While a breaker's spring is wound by hand, a holding pawl keeps the ratchet from running back between strokes, and this post carries that pawl from the right mechanism plate. The plate is 10 mm thick with a 12 mm hole, and measured from its inner face the pawl, 10 mm thick with a 10 mm bore, has to run between 26.7 and 36.7 mm. It is loaded across the post with up to 1.0 kN and swings about 11° over every tooth; the pawl is put on last, from the post's free end inside the closed mechanism, and 800 posts are needed a year.

Here the load stands far from the plate: 1.0 kN x 31.7 mm = 32 N m. A 12 mm spigot, 11.7 mm in its relief groove, carries that with about 200 MPa. It is knurled and pressed 9.5 mm deep, so it stays inside the plate.

A collar of 14 mm spans the gap and ends at 26.5 mm, where its shoulder places the pawl. The journal beyond it is 9.96 mm in diameter, with a relief groove where grinding stops.

Because the pawl comes last, the end has no head. A 7 mm groove starting at 36.9 mm takes an E-clip that is pushed on from the side. The post is turned from 42CrMo4 and hardened for the pawl's rubbing.

The model, in build123d:

```python
"""Pawl post."""

from math import acos, radians, sin, tan
from build123d import *

RUN_OUT = 15  # the slope of a relief groove, in degrees
RUNNING = 0.04
KNURLED = 0.08
HANDLE_X = 79
HANDLE_W = 20
PLATE_R = 126
PLATE_T = 10
SPIGOT_L = PLATE_T - 0.5
RATCHET_X = HANDLE_X + HANDLE_W / 2 + 0.3
PAWL_T = 10
PAWL_BORE = 10


def outline(*corners):
    """A face through corners (u, v), or (u, v, radius) where the corner is rounded."""
    if sum(a[0] * b[1] - b[0] * a[1] for a, b in zip(corners, corners[1:] + corners[:1])) < 0:
        corners = corners[::-1]
    runs = []
    for before, corner, after in zip(corners[-1:] + corners[:-1], corners, corners[1:] + corners[:1]):
        at = Vector(corner[:2])
        if len(corner) == 2:
            runs.append((at,))
            continue
        back, on = (Vector(before[:2]) - at).normalized(), (Vector(after[:2]) - at).normalized()
        half, radius = acos(back.dot(on)) / 2, corner[2]
        runs.append((at + back * radius / tan(half), at + (back + on).normalized() * (radius / sin(half) - radius), at + on * radius / tan(half)))
    edges = []
    for run, following in zip(runs, runs[1:] + runs[:1]):
        if len(run) == 3:
            edges.append(Edge.make_three_point_arc(*run))
        if (following[0] - run[-1]).length > 1e-6:
            edges.append(Edge.make_line(run[-1], following[0]))
    return Face(Wire(edges))


def turned(*profile, mode=Mode.ADD, on=Plane.XY):
    """Revolves a profile of (radius, height) about the plane's normal."""
    revolve(on * (Plane.XZ * outline(*profile)), Axis(on.origin, on.z_dir), mode=mode)


def undercut(r, z, way, stock):
    """A relief groove DIN 509 E 0.6 x 0.2, from the shoulder on z along a journal that still has its stock for grinding."""
    floor = r - stock - 0.2
    return [(floor, z, 0.6), (floor, z + way * 1.25), (r, z + way * (1.25 + (r - floor) / tan(radians(RUN_OUT))))]


def stepped(start, *steps, edge=0.5, on=Plane.XY, relieved=(), stock=0, unground=()):
    """A shaft along Z from start, in steps of (diameter, end), with both ends chamfered and an undercut at each relieved shoulder."""
    profile = []
    for (d, z), (following, _) in zip(steps, steps[1:]):
        left = 0 if z in unground else stock
        profile += undercut(d / 2, z, -1, left)[::-1] if z in relieved and d < following else [(d / 2, z)]
        profile += undercut(following / 2, z, 1, left) if z in relieved and d > following else [(following / 2, z)]
    first, last, end = steps[0][0] / 2, steps[-1][0] / 2, steps[-1][1]
    turned((0, start), (first - edge, start), (first, start + edge), *profile, (last, end - edge), (last - edge, end), (0, end), on=on)


def post(spigot, depth, *steps, **details):
    """Pressed into a drilled hole by its knurled spigot, down to the shoulder on z = 0."""
    with BuildPart() as p:
        stepped(-depth, (spigot + KNURLED, 0), *steps, **details)
    return p.part


PAWL_GROOVE = PLATE_R - RATCHET_X + 0.2
PAWL_COLLAR = PAWL_GROOVE - PAWL_T - 0.4
stock = 0

journal = PAWL_BORE - RUNNING + 2 * stock

result = post(12, SPIGOT_L, (14, PAWL_COLLAR), (journal, PAWL_GROOVE), (7, PAWL_GROOVE + 0.95), (journal, PAWL_GROOVE + 3), relieved=[0, PAWL_COLLAR], stock=stock, unground=[0])
```
